Six of these hold the arm tubes of a hexacopter in its frame, so 600 a year.

Datum: the centre of the block on the tube's axis. The tube is 32 h8 and is bonded in; its depth and turn must be fixed while the adhesive cures. For this it has a 2 mm hole in one side, level with the axis and halfway along the block. Two flat frame plates lie 19 above and 19 below the axis. Both have M3 clearance holes 18 apart along the tube and 29 apart across it. The upper plate also has two reamed holes, 29 apart across the tube, halfway along the block: one for a 3 mm dowel, the other for a diamond pin with a 3 mm shank, which allows for small errors in their spacing. These set where the arm points.

At a side arm, one rotor at full thrust with the opposite one idle puts 390 N upright on a block. At a diagonal arm, stiffeners above and below the tube take most of the bending, and by estimate 11 N·m is left for the block. It works inside the fuselage, dry, with steady vibration.

I mill the block from 6061-T6: 28 long, 36 wide and 38 high, the height set by the plates. The bore is 32.1, which leaves a thin, even bond round the tube. It is chamfered 0.5 at both ends.

The screws sit 14.5 to each side of the axis, where the round bore leaves solid corners. That gives room for 7.5 mm of M3 thread above and below, although the block is less than 3 mm thick over the crown of the bore. The 11 N·m then loads the screws lightly: 11,000 / 18 = 611 N, shared by four screws, is about 150 N each.

Two dowel holes, 7 deep and a press fit, lie between the upper screws and set place and direction, so the screws only clamp. One flank has a 2 mm hole for a spring pin that holds the tube while the bond cures. The other has a 2 mm port, through which the adhesive is filled once everything stands true.

CAD program (FreeCAD, mm):

```python
"""Socket block."""

import FreeCAD as App
import Part
from FreeCAD import Vector

GLUE = 0.1  # added to the bore's diameter: a bond line of 0.05 all round
EDGE = 0.5  # the usual chamfer
PITCH = {3: 0.5, 4: 0.7}
SPRING_PIN_D = 2
TUBE_D = 32
BLOCK_L, BLOCK_W, BLOCK_H, BLOCK_PITCH, BLOCK_THREAD = 28, 36, 38, (18, 29), 7.5
DOWEL_D = 3
DOWEL_HOLE_DEEP = 7
GLUE_PORT = 2
KEY_PRESS = 0.03
SIDES = (-1, 1)


def corners(long, wide):
    return [(x * long / 2, y * wide / 2) for x in SIDES for y in SIDES]


def tapped(d, depth):
    """A blind tapped hole from z = 0 downward, with the drill's run past the thread."""
    core = (d - PITCH[d]) / 2
    drilled = depth + 2 * PITCH[d]
    down = Vector(0, 0, -1)
    thread = Part.makeCylinder(d / 2, depth, Vector(0, 0, 0), down)
    drill = Part.makeCylinder(core, drilled, Vector(0, 0, 0), down)
    tip = Part.makeCone(core, 0, PITCH[d], Vector(0, 0, -drilled), down)
    return thread.multiFuse([drill, tip]).removeSplitter()


BLOCK_PIN_AT, BLOCK_PORT_AT = (Vector(0, side * BLOCK_W / 2, 0) for side in (1, -1))
BLOCK_DOWEL_HOLES = [Vector(0, side * BLOCK_PITCH[1] / 2, BLOCK_H / 2) for side in SIDES]

block = Part.makeBox(BLOCK_L, BLOCK_W, BLOCK_H, Vector(-BLOCK_L / 2, -BLOCK_W / 2, -BLOCK_H / 2))
block = block.cut(Part.makeCylinder((TUBE_D + GLUE) / 2, BLOCK_L, Vector(-BLOCK_L / 2, 0, 0), Vector(1, 0, 0)))
block = block.makeChamfer(EDGE, [e for e in block.Edges if isinstance(e.Curve, Part.Circle)])

holes = []
for turn in (0, 180):
    for x, y in corners(*BLOCK_PITCH):
        hole = tapped(3, BLOCK_THREAD)
        hole.translate(Vector(x, y, BLOCK_H / 2))
        hole.rotate(Vector(0, 0, 0), Vector(1, 0, 0), turn)
        holes.append(hole)
# a pin sets the tube's depth and turn
holes.append(Part.makeCylinder(SPRING_PIN_D / 2, BLOCK_W / 2, BLOCK_PIN_AT, Vector(0, -1, 0)))
# the bond is filled when the frame stands screwed and pinned
holes.append(Part.makeCylinder(GLUE_PORT / 2, BLOCK_W / 2, BLOCK_PORT_AT, Vector(0, 1, 0)))
for point in BLOCK_DOWEL_HOLES:
    holes.append(Part.makeCylinder((DOWEL_D - KEY_PRESS) / 2, DOWEL_HOLE_DEEP, point, Vector(0, 0, -1)))

result = block.cut(holes)
Part.show(result)
```
